- Closes the top of a lamp ring, 1.36 m above the floor, and carries the sensors and lid above it. Weight up here makes the tower tip sooner.
- Datum: the tower's axis and this part's underside.
- Below: four rods with M5 threads at radius 82 mm, every 90° from 0°; a reflector tube, 142 mm across, which needs a seat 2.5 mm deep; and a 9.5 mm cable tube at radius 64.6 mm, 270°, which ends at the same depth. Its cable bush snaps into a 7 mm hole in up to 2 mm of metal.
- Round the side: a wire guard bears at radius 143 mm on six M5 screws, every 60° from 0°, 20.5 mm up.
- Above: six lid pillars with M4 threads at radius 125 mm, at the same angles, standing 25.4 mm up. A circuit board on three M3 standoffs at radius 50 mm, every 120° from 0°.
- Load when the tower is lifted by its guard: up to 55 N at each guard screw.

Guard screws at 20.5 mm and pillars at 25.4 mm ask for a thick disc, but a solid one would weigh 4.4 kg at the worst possible height. I mill a pocket from above and leave a 4 mm web, a 6 mm rim and six bosses, about 1.1 kg in all. At 200 a year, milling from 6061 plate needs no tooling.

Each boss does two jobs. The guard's M5 thread enters it from the side, 9.2 mm deep, and the pillar's screw passes upright behind it with about 5 mm of metal between them.

Underneath, one groove seats the reflector. It is 142.8 mm across and 12 mm wide, so the cable tube ends in it too. There the web is only 1.5 mm thick, which lets the bush snap in.

The deck is anodised, with threads and seats masked so that screws and rods earth it.

The model, in build123d:

```python
"""Top deck."""

import math
from build123d import *

ARMS = (0, 90, 180, 270)
BODY_R = 143
SEAMS = (0, 60, 120, 180, 240, 300)
COLUMN_R = 71
COLUMN_SEAT = 2.5
COLUMN_GROOVE = 12
ROD_R = 82
WIREWAY = (0, -64.6)
WIREWAY_D = 7
TOP_Z, TOP_T = 1360, 25.4
TOP_WEB, TOP_POCKET_R, PILLAR_R, TOP_BOSS = 4, 137, 125, (128, 11)
SENSOR_HOLES = (0, 120, 240)
SENSOR_HOLE_R = 50
EYE_SCREW_ZS = (809.5, 1380.5)
PITCH = {3: 0.5, 4: 0.7, 5: 0.8, 6: 1}
CLEAR = {3: 3.4, 4: 4.5, 5: 5.5, 6: 6.6}
TAP_DEPTH = {"castor": 9, "rib": 13, "rim": 9.2, "guide": 9, "swivel": 9.5, "stud": 13, "cover": 10, "port": 12.5, "pillar": 12.5, "rod": 14, "eye": 9.2, "pod": 7.5}
UP, DOWN = (Align.CENTER, Align.CENTER, Align.MIN), (Align.CENTER, Align.CENTER, Align.MAX)


def polar(r, angle):
    return r * math.cos(math.radians(angle)), r * math.sin(math.radians(angle))


def spoke(r, angle, z=0):
    """On a radius, with x outward."""
    return Rot(0, 0, angle) * Pos(r, 0, z)


def outward(r, angle, z=0):
    """On a radius, with z outward."""
    return spoke(r, angle, z) * Rot(0, 90, 0)


def bore(d, depth):
    Cylinder(d / 2, depth, align=DOWN, mode=Mode.SUBTRACT)


def tap_hole(size, depth):
    """A blind thread, drilled two pitches deeper."""
    bore(size, depth)
    bore(size - PITCH[size], depth + 2 * PITCH[size])


def inside_corners(sketch, r):
    """The corners of a sketch that lie on the circle r."""
    return [v for v in sketch.vertices() if abs(math.hypot(v.X, v.Y) - r) < 1e-4]


COLUMN_SEAT_D = 2 * COLUMN_R + 0.8


def scalloped(r, bosses, blend):
    """A round pocket that leaves bosses on its rim."""
    with BuildSketch() as pocket:
        with Locations(Rot(0, 0, 15)):
            Circle(r)
        add(bosses, mode=Mode.SUBTRACT)
        fillet([v for v in inside_corners(pocket, r) if abs(math.degrees(math.atan2(v.Y, v.X)) - 15) > 0.01], blend)
    return pocket.sketch


def top_pocket():
    with BuildSketch() as bosses:
        with Locations(*[polar(TOP_BOSS[0], a) for a in SEAMS]):
            Circle(TOP_BOSS[1])
    return scalloped(TOP_POCKET_R, bosses.sketch, 7)


SENSOR_SCREWS = [polar(SENSOR_HOLE_R, a) for a in SENSOR_HOLES]

with BuildPart() as deck:
    Cylinder(BODY_R, TOP_T, align=UP)
    chamfer(deck.edges().filter_by(GeomType.CIRCLE), 0.5)
    extrude(Pos(0, 0, TOP_WEB) * top_pocket(), TOP_T, mode=Mode.SUBTRACT)
    with BuildSketch():
        for d, spots in ((WIREWAY_D, [WIREWAY]), (3, SENSOR_SCREWS), (CLEAR[4], [polar(PILLAR_R, a) for a in SEAMS]), (CLEAR[5], [polar(ROD_R, a) for a in ARMS])):
            with Locations(*spots):
                Circle(d / 2)
    extrude(amount=TOP_T, mode=Mode.SUBTRACT)
    with BuildSketch():
        Circle(COLUMN_SEAT_D / 2)
        Circle(COLUMN_SEAT_D / 2 - COLUMN_GROOVE, mode=Mode.SUBTRACT)
    extrude(amount=COLUMN_SEAT, mode=Mode.SUBTRACT)
    with Locations(*[outward(BODY_R, a, EYE_SCREW_ZS[1] - TOP_Z) for a in SEAMS]):
        tap_hole(5, TAP_DEPTH["eye"])

result = deck.part
```
